We need the backing plate for a 7-inch touch display that leans over the rear of a small field rover. Take the display's middle as datum, seen from the front. The display's panel is 165 × 100 mm, on a board 165 × 104 mm with ears whose holes are at (±78.5, ±57.5) mm. It stands 8 mm off this plate on M3 spacers 8 mm in diameter, and its bare solder side faces the plate. Two brackets hold the plate with M3 screws at (±36.5, −12.5) and (±36.5, 31.5); all screws in the plate have 9 mm washers. HDMI and USB plugs enter the display's right edge at y = 14 and 38, their grips starting at x = 83.5, and fingers must be able to hold them. A finger may press a corner with 10 N. Nothing should show above the panel between its upper ears. It works outdoors on dry days, and we build 20 a year.

A plate behind bare solder joints should be an insulator, and this one is flat, so I cut it by laser from 3 mm clear acrylic. A 10 N press at a lower corner acts about 62 mm from the nearest bracket screw. Over a strip 50 mm wide that is 10 × 62 / (50 × 3² / 6) = roughly 8 MPa, about an eighth of the material's strength.

The plate measures 170 × 128 mm, which puts 6.5 mm between each corner hole's centre and the edge, enough for a 9 mm washer to sit fully on it. Between the upper ears the top edge drops to y = 51.5. That is 1.5 mm above the panel but 0.5 mm below the edge of the display's board, which hides it from straight in front, so from there only the 13 mm wide parts that carry the ears show above the display. But the board stands 8 mm ahead of the plate, so the edge comes into view from about 4° higher, and people look down at a small rover. That misses the need: between the ears the edge must drop to y = 44, which hides it up to 45°. Beside the notch this leaves 8 mm of width under the right ear, where 10 N at the corner hole gives 10 × 13.5 / (8 × 3² / 6) = roughly 11 MPa, about a sixth of the strength.

On the right, a notch 5 mm deep from y = 1 to 47 clears both plug grips and gives fingers room. Acrylic cracks from sharp corners, so every corner of the outline has a 2.4 mm radius, and the 3.4 mm holes keep the screws off their edges.

The part in OpenSCAD (millimetres):

```openscad
// Display carrier.

$fn = 96;

M3_CLEAR = 3.4;
DISPLAY_UP_SLOPE = 58.5;
x = 78.5;
y = 57.5;
DISPLAY_HOLES = [for (sx = [-1, 1], sy = [-1, 1]) [sx * x, sy * y]];
CARRIER_T = 3;
CARRIER_MARGIN = 6.5;
PLUG_NOTCH = [1, 47, 5];  // in the carrier, for the plugs' grips: from, to, depth
STAND_X = 48;
STAND_HOLES = [46, 90];
STAND_HOLE_IN = 11.5;
CORNER_R = 2.4;

CARRIER_HOLES = [for (s = [-1, 1], d = STAND_HOLES) [s * (STAND_X - STAND_HOLE_IN), d - DISPLAY_UP_SLOPE]];

module span(x0, x1, y0, y1) {
    translate([x0, y0])
        square([x1 - x0, y1 - y0]);
}

// rounds the inner corners, then the outer ones
module round_corners(r) {
    offset(r = r) offset(delta = -r)
        offset(r = -r) offset(delta = r)
            children();
}

module plate() {
    start = PLUG_NOTCH[0];
    end = PLUG_NOTCH[1];
    depth = PLUG_NOTCH[2];

    difference() {
        square([2 * (x + CARRIER_MARGIN), 2 * (y + CARRIER_MARGIN)], center = true);
        translate([0, y + 1])  // the top edge drops behind the display's board between the ears
            square([2 * (x - CARRIER_MARGIN), 14], center = true);
        span(x + CARRIER_MARGIN - depth, x + 2 * CARRIER_MARGIN, start, end);
    }
}

module carrier() {
    linear_extrude(height = CARRIER_T)
        difference() {
            round_corners(CORNER_R) plate();
            for (p = concat(DISPLAY_HOLES, CARRIER_HOLES))
                translate(p) circle(d = M3_CLEAR);
        }
}

carrier();
```
